- Backs up the battery socket in the equipment tray of a blimp's gondola, where the plug is pulled by hand at each battery change.
- Socket: 10.2 × 5.2 mm, 10 mm long, held upside down. Its mouth must show below the tray.
- Tray: 2 mm thick, with a hole 10.4 × 5.4 mm for the socket.
- The plug goes in and out from below; allow 20 N each way.
- Room on top of the tray, from the hole's centre: 12 mm forward to a circuit board's edge, 18 mm aft to a wall, 22 mm to the nearer side.
- Quantity: one a year.

The tray's 2 mm edge gives the socket only about 60 mm² to be glued to. A ring 7 mm high on top adds 2 × (10.2 + 5.2) × 7 = 216 mm², so a 20 N pull loads that glue with under 0.1 MPa.

Pulling the plug draws the ring down onto the tray, so the wood takes the load directly. Pushing the plug in lifts the ring against its foot, where about 100 mm² of glue holds it.

The height also sets the socket. With its back level with the ring's top, 7 + 2 mm leaves 1 mm showing below the tray.

The walls are 2.5 mm thick, which makes the ring 10.4 × 15.4 mm outside, well within the room. A 0.4 mm chamfer at the top guides the socket in. It is a plain upright ring, printed in ABS without support.

CAD program (CadQuery, mm):

```python
"""Socket collar. Takes the pull of the battery's plug into the tray."""

import cadquery as cq

PLAY = 0.2  # in slots and notches
PLUGS = {"Battery": (10.2, 5.2, 10, 4), "Power": (7.9, 8.5, 9.4, 7), "Arming": (11.9, 8.5, 9.4, 7), "Motor": (5.9, 4.5, 6, 2), "Camera": (7.9, 4.5, 6, 2), "Signal": (9.9, 4.5, 6, 2)}  # XT30, JST VH with 2 and 3 pins, and JST PH with 2, 3 and 4 pins
COLLAR_H, COLLAR_WALL = 7, 2.5  # round the battery's socket

length, width = PLUGS["Battery"][0] + PLAY, PLUGS["Battery"][1] + PLAY
collar = (
    cq.Workplane("XY")
    .rect(width + 2 * COLLAR_WALL, length + 2 * COLLAR_WALL)
    .extrude(COLLAR_H)
    .edges("|Z")
    .fillet(2)
    .cut(cq.Workplane("XY").rect(width, length).extrude(COLLAR_H))
)
socket_rim = cq.selectors.BoxSelector(
    (-width / 2 - 0.1, -length / 2 - 0.1, COLLAR_H - 0.1),
    (width / 2 + 0.1, length / 2 + 0.1, COLLAR_H + 0.1),
    boundingbox=True,
)
collar = collar.edges(socket_rim).chamfer(0.4)

result = collar
```
